Design the top of a drone motor's rotor. It joins the magnet ring, the shaft and the propeller, and should help to cool the winding. Yearly need: 1,200.

Heights are from the top of the upper bearing, on the rotor's axis:
- The magnet ring is 86 mm outside and 83.4 mm inside. Its top edge is at 4.5 mm, and it is bonded on.
- The winding below reaches up to 1.5 mm.
- The bearing's inner ring is 15.8 mm outside. It must be held down, without touching the outer ring.
- The shaft is 12.03 mm, pressed in from above. Its 14 mm head has its underside at 10.5 mm.
- The propeller's hub sits at 10.5 mm, and is held by two M4 screws 13 mm each side of the axis.
- Peak load is 136 N upward and 5 N m, at up to 4,000 rpm.

Magnets, shaft and propeller must share one axis, so the bell is turned from 6061-T6. The air channels are then milled from below.

A spigot of 83.36 mm centres the magnet ring, whose edge meets a shoulder at 4.5 mm. The underside is at 2.5 mm, 1 mm over the winding. A boss 15.4 mm across reaches down to the bearing's inner ring alone.

The disc is 8 mm thick at the middle, which gives the M4 threads their length, and slopes to 5 mm at the rim. The hub's seat is 44 mm across. Lift passes from the screws into the bell and up against the shaft's head, so the press fit doesn't carry it. Torque goes from the ring through the disc to the screws.

Twelve radial channels, 8 mm wide and 3.5 mm deep, open just above the ring. As they spin they fling air out, and draw more through the winding.

The part in CadQuery (millimetres):

```python
"""Motor bell. The top of the upper bearing, from which the brief gives its heights, lies at z = 35.5."""

import cadquery as cq

LEAD_IN = 0.5
MOTOR_D = 86
BAND_TOP = 40
BELL_TOP = 46
BAND_WALL = 1.3
STATOR_Z = 12.5
STATOR_STACK = 23
SHAFT_D = 12
BEARING_RING_D = 15.8
BELL_UNDER, BELL_RIM, BELL_SEAT_D = 38, 43, 44
VENTS, VENT_WIDTH, VENT_START, VENT_TOP = 12, 8, 21, 41.5  # channels under the bell fling out the air that they draw through the winding
HUB_SCREW = 13

TUBE_TOP = STATOR_Z + STATOR_STACK
BELL_SPIGOT = MOTOR_D / 2 - BAND_WALL - 0.02
BELL_BELOW = [
    (BEARING_RING_D / 2 - 0.2, TUBE_TOP),
    (BEARING_RING_D / 2 - 0.2, BELL_UNDER),
    (BELL_SPIGOT - LEAD_IN, BELL_UNDER),
    (BELL_SPIGOT, BELL_UNDER + LEAD_IN),
    (BELL_SPIGOT, BAND_TOP),
    (MOTOR_D / 2, BAND_TOP),
]
BELL_ABOVE = [
    (BELL_SEAT_D / 2, BELL_TOP),
    (MOTOR_D / 2 - LEAD_IN, BELL_RIM),
    (MOTOR_D / 2, BELL_RIM - LEAD_IN),
]

vents = (
    cq.Workplane("XY", origin=(0, 0, BELL_UNDER))
    .polarArray(VENT_START + MOTOR_D / 4, 0, 360, VENTS)
    .slot2D(MOTOR_D / 2 + VENT_WIDTH, VENT_WIDTH)
    .extrude(VENT_TOP - BELL_UNDER)
)
screw_holes = (
    cq.Workplane("XY", origin=(0, 0, BELL_UNDER))
    .pushPoints([(HUB_SCREW, 0), (-HUB_SCREW, 0)])
    .circle(4 / 2)
    .extrude(BELL_TOP - BELL_UNDER)
)

bell = (
    cq.Workplane("XZ")
    .polyline([
        (SHAFT_D / 2, TUBE_TOP),
        *BELL_BELOW,
        *BELL_ABOVE[::-1],
        (SHAFT_D / 2 + LEAD_IN, BELL_TOP),
        (SHAFT_D / 2, BELL_TOP - LEAD_IN),
    ])
    .close()
    .revolve(360, (0, 0, 0), (0, 1, 0))
    .cut(vents)
    .cut(screw_holes)
)

result = bell
```
